Where a servo's lead leaves its case it is tugged and bent each time the model is rigged, and the solder joints inside must not feel it. The lead is flat, three cores of 0.9 mm side by side. It passes a 0.84 mm wall through an opening about 4.1 mm wide that closes to 2.0 mm high when the two case halves meet, so the part is laid in before closing. Measured inward from the wall's outer face, a circuit board begins at 1.7 mm. Outside there is free space. The opening must also be shut against dust; 100,000 a year are wanted.

The part has to grip, seal and bend, so I mould it in TPE. A neck 4 × 2.2 mm lies in the opening, and the closing case squeezes it by 0.2 mm. The slot through it is 2.8 × 0.75 mm, already 0.15 mm lower than the cores, so the squeeze clamps the lead as well as filling the gap.

An inner flange, 5 × 3.2 mm and 0.7 mm long, stands behind the wall and takes the pull. It ends 1.65 mm in, just clear of the board. Outside, a 5.4 × 3.9 mm collar covers the opening and stops the sleeve from being pushed in.

From the collar the sleeve tapers from 4.9 × 3.2 mm to 3.9 × 2.1 mm at its tip, 6.7 mm from the wall. It bends more easily toward the tip, so the lead bends in a curve and not at the edge of the case.

CAD program (FreeCAD, mm):

```python
"""Cable sleeve. Along x; x = 0 is the outside of the case's wall."""

import math

import FreeCAD as App
import Part
from FreeCAD import Vector

WALL = 0.9
END_PLAY = 0.05
WIRE_D = 0.9
SLEEVE_L, SLEEVE_TIP, SLEEVE_ROOT = 6.7, (3.9, 2.1), (4.9, 3.2)
SLEEVE_COLLAR_L, SLEEVE_COLLAR = 1.6, (5.4, 3.9)
SLEEVE_NECK, SLEEVE_FLANGE, SLEEVE_FLANGE_L = (4, 2.2), (5, 3.2), 0.7
SLEEVE_SLOT = (3 * WIRE_D + 0.1, WIRE_D - 0.15)


def section(x, size, radius=0.4):
    y, z = size[0] / 2 - radius, size[1] / 2 - radius
    corners = []
    for cy, cz, start in ((y, z, 0), (-y, z, 90), (-y, -z, 180), (y, -z, 270)):
        angles = [math.radians(start + a) for a in (0, 45, 90)]
        corners.append([Vector(x, cy + radius * math.cos(a), cz + radius * math.sin(a))
                        for a in angles])
    edges = []
    for i, corner in enumerate(corners):
        following = corners[(i + 1) % 4]
        edges.append(Part.Arc(*corner).toShape())
        edges.append(Part.LineSegment(corner[2], following[0]).toShape())
    return Part.Wire(edges)


def extrude(profile, length):
    return Part.Face(profile).extrude(Vector(length, 0, 0))


body = Part.makeLoft([section(-SLEEVE_L, SLEEVE_TIP), section(-SLEEVE_COLLAR_L, SLEEVE_ROOT)], True, True)
collar = extrude(section(-SLEEVE_COLLAR_L, SLEEVE_COLLAR), SLEEVE_COLLAR_L)
neck = extrude(section(0, SLEEVE_NECK, 0.2), WALL + END_PLAY)  # neck and inner flange
flange = extrude(section(WALL + END_PLAY, SLEEVE_FLANGE), SLEEVE_FLANGE_L)
slot = extrude(section(-SLEEVE_L, SLEEVE_SLOT, 0.3), 2 * SLEEVE_L)
sleeve = body.multiFuse([collar, neck, flange]).cut(slot)

result = sleeve
Part.show(result)
```
